- Carries the battery of a small quadcopter and ties its posts together at the top.
- Datum: centreline, midway between the motor rows; y aft, mm.
- Rests on 5 mm posts at (±16, -84), (±16, -11), (±10, 73) and on 5 mm thick camera cheeks at (±13, -123). Each takes an M3 screw from above, with a 5.7 mm head.
- Two rubber pads, 25 mm wide and 87 mm long, are stuck on top, centred near y = 20 and y = -61.
- Two 15 mm straps loop round the plate near y = -100 and y = 60, and mustn't creep along it.
- The pack weighs 600 g and presses with 38 N in a full-thrust climb without payload.
- Outdoor use, -10 to 40 °C. 1,000 a year.

Eight screw points along 196 mm and a strapped pack call for a long, narrow strip. I rout it from 2.5 mm phenolic laminate, in which a changing outline costs only cutter path.

The width follows the jobs. At the front posts the plate spreads to 39 mm, so each 5.7 mm head lies wholly on the sheet: the edge is 3.5 mm from the hole's centre. Ahead of them it narrows to 28 mm for the front strap, and widens again to 32 mm at the cheeks. The strap sits in that neck and can't creep out of it. At the rear strap the plate is 27 mm wide, with a shoulder ahead of the strap and the tail posts behind it.

Triangular windows lighten the sheet and leave slanting bars between its edges. Their corners have a 0.9 mm radius, so a 1.5 mm cutter can follow them. The screw holes are plain, 3.2 mm.

CAD program (CadQuery, mm):

```python
"""Top plate."""

import cadquery as cq

SIDES = (1, -1)
PLATE_T = 2.5
M3_CLEAR = 3.2
TAIL_POST = (10, 73)
FRONT = dict(motor=(135.5, -107), pivot=(16, -84), lock=(33.4, -84), offset=1.2, wrap_end=25, fold=64, way=-1, root=(0, 7),
             heel=[(-13.3, 9, 5.5), (-16.3, -3, 14), (-8, -14.5, 6)])
REAR = dict(motor=(120.5, 107), pivot=(16, -11), lock=(32.4, 9.3), offset=1.4, wrap_end=31, fold=30, way=1, root=(12, -7.5),
            heel=[(6.5, 15, 5.5), (-7.5, 15, 5.5)])
TOP_EDGE = [(3, -119, 2), (4, -122, 1), (10.2, -122, 1.6), (10.2, -127, 1), (16, -127, 1), (16, -116, 5), (14, -113, 5),
            (14, -90, 3), (19.5, -87, 3), (19.5, -81, 3), (14, -78, 3), (14, -70, 5), (15.5, -66, 5), (15.5, -17, 3),
            (19.5, -14, 3), (19.5, -8, 3), (15.5, -5, 3), (15.5, 43, 8), (13.5, 48, 8), (13.5, 76.5, 3.4), (5, 76.5, 2),
            (5, 67.5, 3.5)]
PAD_Y, PAD_PITCH, WINDOW_R = 20, 81, 0.9  # two like pads; their windows go on through the top plate
CENTRE_WINDOWS = [(4.6, 29.3, 38), (4.3, 11, 19), (4.4, -7.6, -15.5), (4.6, -28.2, -19.7)]  # (half base, y of base, y of apex)
SIDE_WINDOWS = [[(3.4, 25.6), (9.2, 25.6), (9.2, 14.5)], [(9.2, 8.5), (3.4, -3.5), (9.2, -3.5)],
                [(9.2, -10.5), (4.9, -17.8), (9.2, -25.5)], [(3.6, -32.3), (8.8, -43), (9.2, -32.3)]]
TAIL_WINDOW = [(9.2, 67), (4.7, 60.5), (9.2, 53.5)]
CAMERA_Y = -118
CHEEK_X = 13
CHEEK_TOP_HOLE = -5


def rounded(corners):
    """A closed outline through corners (x, y, radius)."""
    points = [(x, y) for x, y, _ in corners]
    sketch = cq.Sketch().polygon(points + points[:1])
    for x, y, radius in corners:
        sketch.reset().vertices(cq.selectors.NearestToPointSelector((x, y, 0))).fillet(radius)
    return sketch.reset()


def flipped(corners):
    return [(-x, *rest) for x, *rest in reversed(corners)]


def symmetric(half):
    return half + flipped(half)


def pairs(*points):
    return [(side * x, y) for x, y in points for side in SIDES]


PIVOTS = pairs(FRONT["pivot"], REAR["pivot"])
POSTS = PIVOTS + pairs(TAIL_POST)
TOP_SCREWS = POSTS + pairs((CHEEK_X, CAMERA_Y + CHEEK_TOP_HOLE))


def pad_windows(at=0):
    triangles = [[(-half, base), (half, base), (0, apex)] for half, base, apex in CENTRE_WINDOWS]
    triangles += SIDE_WINDOWS + [flipped(window) for window in SIDE_WINDOWS]
    return [[(x, y + at, WINDOW_R) for x, y in triangle] for triangle in triangles]


tail = [(x, y, WINDOW_R) for x, y in TAIL_WINDOW]
windows = [*pad_windows(PAD_Y), *pad_windows(PAD_Y - PAD_PITCH), tail, flipped(tail)]

result = (
    cq.Workplane("XY")
    .placeSketch(rounded(symmetric(TOP_EDGE)))
    .extrude(PLATE_T)
    .cut(cq.Workplane("XY").placeSketch(*[rounded(window) for window in windows]).extrude(PLATE_T))
    .faces(">Z")
    .workplane(origin=(0, 0, PLATE_T))
    .pushPoints(TOP_SCREWS)
    .hole(M3_CLEAR)
)
```
